A plate on the back of a gloved right hand carries five finger mechanisms. Datum: middle of the knuckles, x toward the fingers, y toward the thumb, z up from the plate's underside. All in mm.

- Finger pivots, M3, at (0, 34.5), (4, 11.5), (0, -11.5), (-8, -34.5); the fingers splay 9°, 3°, -3°, -10° thumbward.
- Thumb pivot, M3, at (-60.3, 68.1, -22.6), on a face tilted 70° down, outward at 130° from x. The thumb runs forward, dipping 35° on that face.
- Each mechanism has a 3 mm pin 14 mm behind its pivot, which must limit its swing to 22°, 14°, 14°, 21° and 30°, thumb last. Measured thumbward from the splay, the first finger swings from -7° to 15° and the fourth from -14° to 7°; the others swing evenly to both sides.
- Arm mount: M3 screws at (-60.4, -36.0) and (-49.0, -7.1).
- Straps 1.5 mm thick: 18 wide at x = -25, 12 wide at x = -78, round a hand 90 and 72 wide.

The wrist, from x = -92 back, stays free. The arm pulls up to 70 N, on a line through (10, 10, -6). 12 a year.

Everything lies on one flat face except the thumb, so this is a sheet part with one bend.

It is cut by laser from 3 mm 5052-H32. That alloy folds at an inside radius of 3 mm, where 6061-T6 would be likely to crack. The thumb's tab, 30 mm wide, is bent down 70° along a line turned 40° from the fingers.

Three millimetres gives each M3 thread six turns, so no nuts press on the hand. The arm's pull acts about 72 mm from the middle of its mount, and enters the plate at two screws 31 mm apart. Even if a strip only 30 mm wide takes it all, 70 N x 72 mm is 112 MPa, under three fifths of the alloy's yield of 193 MPa.

Behind each pivot, an arc slot at 14 mm radius takes the mechanism's pin, and its ends limit the swing. The laser cuts these along with the outline, so the stops cost no extra pieces.

Strap slots are 3 mm wide, twice the strap's thickness. The plate narrows behind the palm and ends at x = -88, ahead of the wrist. It is tumbled to take off sharp edges, then anodised black.

CAD program (CadQuery, mm):

```python
"""Right backplate."""

from math import cos, degrees, radians, sin
import cadquery as cq

LIMIT_D = 3
HAND_YAW = 26
HAND_CENTRE = (10, 10, 10)
BACK_Z, BACK_T, BACK_HALF, BACK_TAIL = 16, 3, 50, -88  # the plate ends ahead of the wrist
KNUCKLES = [(0, 34.5, 9), (4, 11.5, 3), (0, -11.5, -3), (-8, -34.5, -10)]  # x, y, splay
SPREADS = [(-7, 15), (-7, 7), (-7, 7), (-14, 7), (-15, 15)]  # each digit's swing from that splay, thumbward; the thumb's is last
TAB_AT, TAB_YAW, TAB_BEND, TAB_W, TAB_L, THUMB_SEAT, THUMB_DIP = (-58.5, 52), 40, 70, 30, 30, (9, 23), 35
MOUNT_X = -72
MOUNT_ROW = 10.5
MOUNT_STEP = 11.5
STRAP_T, PALM_STRAP, WRIST_STRAP = 1.5, (-25, 18, 90, 30, BACK_HALF), (-78, 12, 72, 40, 41.5)  # x, its width, the glove's width and depth, the plate's half width
SPREAD_PIN_R = 14
Z = cq.Vector(0, 0, 1)


def polar(r, angle):
    return cq.Vector(r * cos(radians(angle)), r * sin(radians(angle)), 0)


def arc_slot(plane, r, middle, sweep, pin, depth, play=0.2):
    """The slot in which a pin at radius r has that sweep."""
    half = sweep / 2 - degrees(play / 2 / r)
    start, end, w = middle - half, middle + half, (pin + play) / 2
    first = polar(r - w, start)
    return (
        cq.Workplane(plane)
        .moveTo(first.x, first.y)
        .threePointArc(polar(r - w, middle), polar(r - w, end))
        .threePointArc(polar(r, end) + polar(w, end + 90), polar(r + w, end))
        .threePointArc(polar(r + w, middle), polar(r + w, start))
        .threePointArc(polar(r, start) - polar(w, start + 90), first)
        .close()
        .extrude(-depth)
    )


def flange(edge, out, angle, width, length, t):
    """Bends a flange down from the middle of an edge of a sheet that lies on z = 0; inside radius t."""
    centre, mid, end = cq.Vector(0, -t, 0), 90 - angle / 2, 90 - angle
    inner, outer = centre + polar(t, end), centre + polar(2 * t, end)
    run = polar(length, -angle)
    return (
        cq.Workplane(cq.Plane(origin=edge, xDir=out, normal=out.cross(Z)))
        .moveTo(0, 0)
        .threePointArc(centre + polar(t, mid), inner)
        .line(run.x, run.y)
        .lineTo(outer.x + run.x, outer.y + run.y)
        .lineTo(outer.x, outer.y)
        .threePointArc(centre + polar(2 * t, mid), cq.Vector(0, t, 0))
        .close()
        .extrude(width / 2, both=True)
    )


MOUNT_SCREWS = [(-MOUNT_STEP, -MOUNT_ROW), (MOUNT_STEP, MOUNT_ROW)]

line, out = polar(1, TAB_YAW), polar(1, TAB_YAW + 90)
tab = cq.Vector(*TAB_AT, 0)


def swivel_planes():
    """Where each digit's mechanism swivels, over its knuckle: x along the digit, z out of its back. The thumb's stands on the backplate's tab."""
    bend = radians(TAB_BEND)
    normal, down = out * sin(bend) + Z * cos(bend), out * cos(bend) - Z * sin(bend)
    along = line * cos(radians(THUMB_DIP)) + down * sin(radians(THUMB_DIP))
    pivot = tab - Z * BACK_T + normal * (2 * BACK_T) + line * THUMB_SEAT[0] + down * THUMB_SEAT[1]
    fingers = [cq.Plane(origin=(x, y, BACK_T), xDir=polar(1, splay), normal=Z) for x, y, splay in KNUCKLES]
    return fingers + [cq.Plane(origin=pivot, xDir=along, normal=normal)]


fore, aft, tail = tab + line * (TAB_W / 2), tab - line * (TAB_W / 2), WRIST_STRAP[-1]
front = [(-8, -BACK_HALF), (6, -14), (10, 11.5), (6, 38), (-4, BACK_HALF)]
outline = [
    *front,
    (-39, BACK_HALF),
    (fore - out * 10).toTuple()[:2],
    fore.toTuple()[:2],
    aft.toTuple()[:2],
    (aft - out * ((aft.y - tail) / out.y)).toTuple()[:2],
    (BACK_TAIL, tail),
    (BACK_TAIL, -tail),
    (-70, -tail),
    (-64, -BACK_HALF),
]

part = (
    cq.Workplane("XY")
    .polyline(outline)
    .close()
    .extrude(BACK_T)
    .edges("|Z")
    .filter(lambda e: (e.Center() - tab).Length > TAB_W * 0.8)
    .fillet(2)
)
for x, strap_w, width, *_ in (PALM_STRAP, WRIST_STRAP):
    slots = (
        cq.Workplane("XY")
        .pushPoints([(x, s * (width + STRAP_T) / 2 - s * 0.5) for s in (-1, 1)])
        .slot2D(strap_w + STRAP_T + 1.5, STRAP_T + 1.5)
        .extrude(BACK_T)
    )
    part = part.cut(slots)

part = part.union(flange(tab, out, TAB_BEND, TAB_W, TAB_L, BACK_T))

for top, (low, high) in zip(swivel_planes(), SPREADS):
    part = part.cut(cq.Workplane(top).circle(3 / 2).extrude(-BACK_T))
    part = part.cut(arc_slot(top, SPREAD_PIN_R, 180 + (low + high) / 2, high - low, LIMIT_D, BACK_T, 0.3))

# The frame from which the arm mount's screws are placed; the arm's pull goes through its origin.
mount = cq.Plane(origin=(HAND_CENTRE[0], HAND_CENTRE[1], BACK_T), xDir=polar(1, HAND_YAW), normal=Z)
part = part.cut(
    cq.Workplane(mount)
    .pushPoints([(MOUNT_X + x, y) for x, y in MOUNT_SCREWS])
    .circle(3 / 2)
    .extrude(-BACK_T)
)

result = part
```
